A toy robot's wheel needs a body between its rubber tyre and the hub behind it, 100,000 a year for indoor floors and tables. The tyre is 13 mm wide and 43.2 mm across, with a bore moulded at 29.4 mm and an inner bead of 25 mm bore, 1.5 to 5.3 mm from the wheel's back face. From that face, two opposite pins on an 8 mm radius, in any of six places 60° apart, enter with collars 6 mm wide and 0.8 mm high, 4.8 mm shanks and snap lips that begin at 7.0 mm, while a 4.7 mm axle end reaches in 10.9 mm on the centre; the wheel carries 1.5 N and a child may twist it with 0.16 N m, or 10 N a pin.

Torque comes through the pins, so the centre needs only a round 4.9 mm hole for the axle. Six holes let the wheel go on in any of six positions.

Each hole runs through a boss 7.1 mm high. That puts the boss's top on the lower slope of the snap lips, which hold the wheel on. A counterbore 0.9 mm deep in the back takes the pin's collar.

The tyre's seat is 30.4 mm across and stretches the rubber by 0.5 mm on the radius. A well of 26 mm holds the bead, so the tyre can't walk off sideways.

A solid disc would sink as it cools. The front is therefore dished down to a 2.4 mm floor, with 1.2 mm ribs between hub and bosses.

It is moulded in ABS; two jaws form the well, and the gate is on the back.

The model, in CadQuery:

```python
"""Rim. Its back lies on z = 0. It is driven through two half pins in the ring of holes."""

import math
import cadquery as cq

PITCH = 8
SIDE_GAP = 0.1  # the counterbore is so much deeper than the pin's collar
HOLE_D = 4.9
CBORE_D = 6.2
CBORE_H = 0.8
SLIP_GAP = 0.05  # ledge round each boss, where its tapered top begins
LEAD_IN = 0.3
OVERLAP = 0.2  # where two features run into each other
DRAFT = 0.6
SLOPE = math.tan(math.radians(DRAFT))
RING_HOLES = 6  # in hub and rim, one pitch from the axis
WHEEL_W = 13
RIM_D = 30.4
RIM_BORES = (27.2, 24.8, 22)  # from the face inward
RIM_STEPS = (7.8, 6.5)
RIM_WEB = 2.4
RIM_WELL_D = 26  # takes the tyre's bead
RIM_WELL = (1.4, 5.4)
RIM_HUB_D = 7.6
RIM_HUB_H = 6.4
RIM_BOSS_D = (6.2, 6.8)
RIM_BOSS_H = 7.1
RIM_BLEND = 0.8  # between each boss and the dish
RIM_RIB = 1.2
RIM_RIB_H = 5.8


def turned(points):
    """A half section (radius, height), revolved about z."""
    return cq.Workplane("XZ").polyline(points).close().revolve(360, (0, 0, 0), (0, 1, 0))


def polar(radius, angle, centre=(0, 0)):
    """The point at a radius and an angle (in radians) from a centre."""
    return (centre[0] + radius * math.cos(angle), centre[1] + radius * math.sin(angle))


def star(height, inset):
    """The dish's outline at a height, drawn in by inset: a circle with a blended notch for each boss."""
    rim = narrow - inset
    notch = foot + SLIP_GAP + inset
    blend = RIM_BLEND - inset
    # the blends' centres, as seen from the axis and from the boss
    reach = narrow - RIM_BLEND
    a = math.acos((PITCH**2 + reach**2 - (foot + SLIP_GAP + RIM_BLEND) ** 2) / (2 * PITCH * reach))
    b = math.atan2(reach * math.sin(a), reach * math.cos(a) - PITCH)
    middle_turn = math.pi / 2 - (a + b) / 2
    step = 2 * math.pi / RING_HOLES

    path = cq.Workplane("XY", origin=(0, 0, height)).moveTo(*polar(rim, -a))
    for i in range(RING_HOLES):
        t = i * step
        centre = polar(PITCH, t)
        path = (
            path.threePointArc(polar(blend, t + middle_turn, polar(reach, t - a)), polar(notch, t - b, centre))
            .threePointArc(polar(notch, t + math.pi, centre), polar(notch, t + b, centre))
            .threePointArc(polar(blend, t - middle_turn, polar(reach, t + a)), polar(rim, t + a))
            .threePointArc(polar(rim, t + step / 2), polar(rim, t + step - a))
        )
    return path.close().val()


wide, middle, narrow = (d / 2 for d in RIM_BORES)
high, low = RIM_STEPS
top, foot = (d / 2 for d in RIM_BOSS_D)

dish = cq.Workplane(obj=cq.Solid.makeLoft([star(RIM_WEB, SLOPE * (low - RIM_WEB)), star(low, 0)], True))

boss = turned([(0, low), (foot, low), (top, RIM_BOSS_H), (0, RIM_BOSS_H)]).val()
bosses = cq.Workplane("XY").polarArray(PITCH, 0, 360, RING_HOLES).eachpoint(lambda loc: boss.moved(loc))

hub = cq.Workplane("XY", origin=(0, 0, RIM_HUB_H)).circle(RIM_HUB_D / 2).extrude(RIM_WEB - RIM_HUB_H, taper=-DRAFT)
ribs = (
    cq.Workplane("XY", origin=(0, 0, RIM_RIB_H))
    .polarArray(PITCH / 2, 0, 360, RING_HOLES)
    .rect(PITCH / 3, RIM_RIB)
    .extrude(RIM_WEB - RIM_RIB_H, taper=-DRAFT)
)

bore = cq.Workplane("XY", origin=(0, 0, RIM_BOSS_H)).circle(HOLE_D / 2).extrude(-RIM_BOSS_H, taper=-DRAFT)
holes = (
    cq.Workplane("XY", origin=(0, 0, RIM_BOSS_H))
    .polarArray(PITCH, 0, 360, RING_HOLES)
    .circle(HOLE_D / 2)
    .extrude(-RIM_BOSS_H, taper=-DRAFT)
)
cbores = (
    cq.Workplane("XY")
    .polarArray(PITCH, 0, 360, RING_HOLES)
    .circle(CBORE_D / 2)
    .extrude(CBORE_H + SIDE_GAP, taper=DRAFT)
)

result = (
    turned([(0, 0), (RIM_D / 2, 0), (RIM_D / 2, RIM_WELL[0]), (RIM_WELL_D / 2, RIM_WELL[0]), (RIM_WELL_D / 2, RIM_WELL[1]), (RIM_D / 2, RIM_WELL[1]),
            (RIM_D / 2, WHEEL_W - LEAD_IN), (RIM_D / 2 - LEAD_IN, WHEEL_W), (wide, WHEEL_W), (wide - SLOPE * (WHEEL_W - high), high), (middle, high),
            (narrow + OVERLAP, low), (0, low)])
    .cut(dish)
    .union(bosses)
    .union(hub)
    .union(ribs)
    .cut(bore)
    .cut(holes)
    .cut(cbores)
)
```
